- Stiffens the top of a generator set's lifting arch, so that one central eye can carry the whole set.
- It sits on a steel plate, 10 mm thick and 244 mm wide, which is the floor of a trench across the roof. Datum: the plate's top, at the plate's own middle.
- The trench is 144 mm wide and 115 mm deep; a sealant fillet takes 8 mm along each side. Rain must be able to run out at the trench's ends, 550 mm from the middle.
- Four M16 nuts, 24 mm across flats, stand on the plate 435 mm from the middle and 30 mm to each side of the centre line. Bolt ends rise 20 mm. The arch's posts pull there.
- The eye is a plate 20 mm thick and 320 mm long. Its foot must reach the floor plate, and it starts to narrow 88 mm up.
- Load: 37 kN upward at the eye, with a full tank.
- 300 a year.

On its own the 10 mm plate would bend under the hook. A channel welded over it, open side down, makes a closed box of the two and also covers the four nuts.

The channel is laser cut from 8 mm S355 and folded to 124 mm wide, 80 mm high and 940 mm long. The bending moment is 18.5 kN x 435 mm = 8.0 kN m. Even with the eye's slot counted as empty, channel and plate have about 71 cm³, so the stress is 113 MPa of the steel's 355.

The slot is 22 x 320.5 mm. Rolled 20 mm plate can come up to about 1 mm thicker, and a slot of 20 mm would leave no play for that, so the channel might not go over the eye. At 22 mm an eye of 20 mm has 1 mm on each side, which the weld bridges, and one of 21 mm still has 0.5 mm. The eye passes through it and is welded both to the channel and to the plate below, so the pull doesn't hang on the channel's top alone.

At 124 mm the channel's walls clear the sealant by 2 mm on each side. The weld along their feet takes some 4 mm, so the sealant, which is laid last, laps over its edge. Inside, the walls stand 10 mm off the nuts. Its ends stop 80 mm short of the trench's, where water runs off. The inside bend radius of 18 mm, over twice the thickness, keeps the steel from cracking.

CAD program (build123d, mm):

```python
"""Lifting beam."""

import math
from build123d import *

SHEET = 2
LIFT_BEAM_W = 124
LIFT_BEAM_H = 80
LIFT_BEAM_L = 940
LIFT_BEAM_T = 8
LIFT_BEAM_R = 18
EYE_T = 20
EYE_W = 320
EYE_SLOT_PLAY = 0.5  # along the eye
EYE_SLOT_ROOM = 2  # across it: rolled plate can come 1 thicker
X, Y, Z = Vector(1, 0, 0), Vector(0, 1, 0), Vector(0, 0, 1)
AXES = {"X": (Plane.YZ, X), "Y": (Plane.XZ, Y), "Z": (Plane.XY, Z)}


def rounded_line(points, radii, closed):
    """A wire through the points, with each corner rounded by its radius."""
    corners = []
    for k, (p, r) in enumerate(zip(points, radii)):
        if not r:
            corners.append((p,))
            continue
        a, b = (points[k - 1] - p).normalized(), (points[(k + 1) % len(points)] - p).normalized()
        half = math.acos(a.dot(b)) / 2
        run = r / math.tan(half)
        corners.append((p + a * run, p + (a + b).normalized() * (r / math.sin(half) - r), p + b * run))
    edges = []
    for k, corner in enumerate(corners):
        if (k or closed) and (corners[k - 1][-1] - corner[0]).length > 1e-6:
            edges.append(Edge.make_line(corners[k - 1][-1], corner[0]))
        if len(corner) == 3:
            edges.append(Edge.make_three_point_arc(*corner))
    return Wire(edges)


def outline(*corners):
    """A closed sketch through corners (u, v) or (u, v, radius)."""
    if sum(a[0] * b[1] - a[1] * b[0] for a, b in zip(corners, corners[1:] + corners[:1])) < 0:
        corners = corners[::-1]
    return Face(rounded_line([Vector(*c[:2]) for c in corners], [c[2] if len(c) > 2 else 0 for c in corners], True))


def rect(u0, u1, v0, v1, r=0):
    return outline((u0, v0, r), (u1, v0, r), (u1, v1, r), (u0, v1, r))


def centred(w, h, u=0, v=0, r=0):
    return rect(u - w / 2, u + w / 2, v - h / 2, v + h / 2, r)


def sheet_section(path, t, r):
    """The section of a bent sheet: the metal lies left of the path, with inside radius r at every bend."""
    points = [Vector(*p) for p in path]
    normals = [Z.cross(b - a).normalized() for a, b in zip(points, points[1:])]
    face, back = [], []
    for p, before, after in zip(points, normals[:1] + normals, normals + normals[-1:]):
        turn = before.cross(after).Z
        radii = (0, 0) if abs(turn) < 1e-9 else (r + t, r) if turn > 0 else (r, r + t)
        q = p + (before + after) * (t / (1 + before.dot(after)))
        face.append((p.X, p.Y, radii[0]))
        back.append((q.X, q.Y, radii[1]))
    return outline(*face, *back[::-1])


def pad(axis, start, end, *sketches, mode=Mode.ADD):
    """Extrudes sketches along an axis, from start to end."""
    plane, way = AXES[axis]
    seat = Location(way * min(start, end)) * plane.location
    extrude([seat * s for s in sketches], amount=abs(end - start), dir=way, mode=mode)


def pocket(axis, start, end, *sketches):
    pad(axis, start, end, *sketches, mode=Mode.SUBTRACT)


def fold(axis, start, end, path, t=SHEET, r=None):
    """A bent sheet whose bend lines run along the axis."""
    pad(axis, start, end, sheet_section(path, t, r or t))


half = LIFT_BEAM_W / 2
with BuildPart() as part:
    fold("Y", -LIFT_BEAM_L / 2, LIFT_BEAM_L / 2, [(half, 0), (half, LIFT_BEAM_H), (-half, LIFT_BEAM_H), (-half, 0)], LIFT_BEAM_T, LIFT_BEAM_R)
    pocket("Z", 0, LIFT_BEAM_H, centred(EYE_T + EYE_SLOT_ROOM, EYE_W + EYE_SLOT_PLAY))

result = part.part
```
